- One of two upright walls of the housing that joins an excavator grab's slewing ring to its mount; the same piece serves left and right.
- Datum: middle of the wall's foot, on the floor plate. The floor reaches 292 mm each way; the top flange's underside is 216 mm up and reaches 345 mm each way.
- End walls meet its inner face, their outer sides 275 mm from the middle. Eight of the mount's bolts pass through the flange outside them, 310 mm from the middle.
- Two oil port blocks, 56 mm square and turned 22 degrees so that their front sides look upward, pass through it, centred 170 mm to the front and 57 up, and at the middle and 99 up.
- Hose unions behind it must be reachable with the mount fitted.
- A knock on the grab pulls or pushes up the wall with 51 kN.
- Rain, grit, flying rubble. 300 a year.

The flange overhangs the end walls, because most of the mount's bolts sit outside them. So the wall flares from 570 mm at the foot to 680 mm at the top and backs the flange almost to its ends.

It is laser-cut S355, which makes the slanted ends and all the openings in one pass. The two square holes are 56.2 mm, a close fit that sets each port block's angle before welding. Two 90 mm hand holes, 100 mm either side of the middle and 141 mm up, give access to the unions. At least 23 mm of plate stays between any two openings.

At the weakest level, through both hand holes and the middle port hole, 422 mm of width remains: 51,000 / (422 x 12) = 10 MPa. Stress therefore doesn't set the 12 mm. I choose it to resist dents and to take sound fillets against much thicker plates.

The model, in FreeCAD:

```python
"""Side wall."""

import FreeCAD as App
import Part
from FreeCAD import Vector

FIT = 0.1  # clearance on each side of a port block, added to its hole
WALL_H = 216
WALL_T = 12
WALL_FOOT, WALL_HEAD = 285, 340
HAND_HOLE_D, HAND_HOLE_Y, HAND_HOLE_Z = 90, 100, 141
BLOCK_W = 56
BLOCK_TILT = 22
JAW_BLOCK, SLEW_BLOCK = (-170, 57), (0, 99)  # along the wall and above the floor

outline = Part.makePolygon([
    Vector(-WALL_FOOT, 0, 0),
    Vector(WALL_FOOT, 0, 0),
    Vector(WALL_HEAD, WALL_H, 0),
    Vector(-WALL_HEAD, WALL_H, 0),
    Vector(-WALL_FOOT, 0, 0),
])
wall = Part.Face(outline).extrude(Vector(0, 0, WALL_T))

holes = []
for x in (-HAND_HOLE_Y, HAND_HOLE_Y):
    holes.append(Part.makeCylinder(HAND_HOLE_D / 2, WALL_T, Vector(x, HAND_HOLE_Z, 0)))

side = BLOCK_W + 2 * FIT
for x, y in (JAW_BLOCK, SLEW_BLOCK):
    hole = Part.makeBox(side, side, WALL_T, Vector(-side / 2, -side / 2, 0))
    hole.Placement = App.Placement(Vector(x, y, 0), App.Rotation(Vector(0, 0, 1), -BLOCK_TILT))
    holes.append(hole)

result = wall.cut(holes)
Part.show(result)
```
